We need the lower half of a garden shelter's corner post, 40,000 a year, to stand outdoors on a 3 mm foot plate. Measured from the ground and the post's axis, two upright tabs on the plate have M6 threads 21 mm up, in opposite seats 77.4 mm apart over their outer faces; a bush 77.2 mm square enters the top, its flange resting at 1,218 mm, and M6 screws pass inward on the same two sides at 1,083 and 1,193 mm into threads in the upper post. On a third side a plastic rail socket bears flat, 40 mm from the axis, and is held by an M6 screw at 304.5 mm, while wind puts 135 N sideways on the foot, or 146 Nm at the lower joint screws.

The post must pass over the tabs and the bush, stand between plate and flange, and carry 146 Nm.

- **Tube:** S235, 80 x 80 x 1 mm, sawn to 1,215 mm. Its 78 mm bore leaves 0.3 mm a side at the tabs and 0.4 mm at the bush. Less the screw holes, its section modulus is about 7,570 mm³, so 146 Nm gives 19 MPa. It weighs 3.0 kg.
- **Foot and joint screws:** their threads are in the neighbours, so six plain 7 mm holes do, drilled on two opposite faces.
- **Rail socket:** this screw needs a thread here, and a 1 mm wall holds only one pitch of M6. A 9.2 mm hole takes a rivet nut instead. It is countersunk to 10.2 mm so that the nut lies flush and the socket bears on the tube.
- **Finish:** powder coat, after drilling.

The model, in FreeCAD:

```python
"""Lower column."""

import FreeCAD as App
import Part
from FreeCAD import Vector

WALL, TUBE_R = 1, 2  # wall and corner of the frame's tubes
LOWER_W = 80
LOWER_L = 1215
BASE_T = 3
TAB_SCREW = 21
JOINT_SCREWS = (25, 135)  # below the lower column's rim
GUIDE_RUN = 1280  # between the mouths of the lower and upper rail sockets; BAR_Z is halfway
HOLDER_W = 25
HOLDER_H = 60
HOLDER_SCREW = HOLDER_H - HOLDER_W / 2
BAR_Z = 992
CLEAR_D = 7
NUT_HOLE, NUT_HEAD = 9.2, 10.2  # 9.04 once coated; the head lies in a countersink
RIM_Z = BASE_T + LOWER_L
GUIDE_LOW = BAR_Z - GUIDE_RUN / 2

LOWER_NUT = (0, GUIDE_LOW - HOLDER_SCREW)
LOWER_SEATS = [(0, RIM_Z - drop) for drop in JOINT_SCREWS]
BASE_SEATS = [(0, TAB_SCREW)]


def column(width, wall, bottom, top):
    def bar(side, radius):
        box = Part.makeBox(side, side, top - bottom, Vector(-side / 2, -side / 2, bottom))
        upright = [e for e in box.Edges if abs(e.tangentAt(e.FirstParameter).z) > 0.99]
        return box.makeFillet(radius, upright)

    return bar(width, TUBE_R).cut(bar(width - 2 * wall, TUBE_R - wall))


post = column(LOWER_W, WALL, BASE_T, RIM_Z)

# Each drilling goes through both walls; a screw enters from each side
for x, z in BASE_SEATS + LOWER_SEATS:
    post = post.cut(
        Part.makeCylinder(CLEAR_D / 2, LOWER_W, Vector(x, -LOWER_W / 2, z), Vector(0, 1, 0))
    )

# Countersunk, so that the rivet nut lies flush and what is screwed on bears on the tube's face.
y, z = LOWER_NUT
mouth = Vector(LOWER_W / 2, y, z)
inward = Vector(-1, 0, 0)
sink = (NUT_HEAD - NUT_HOLE) / 2  # 90 degrees
post = post.cut(Part.makeCylinder(NUT_HOLE / 2, 2 * WALL, mouth, inward))
post = post.cut(Part.makeCone(NUT_HEAD / 2, NUT_HOLE / 2, sink, mouth, inward))

result = post
Part.show(result)
```
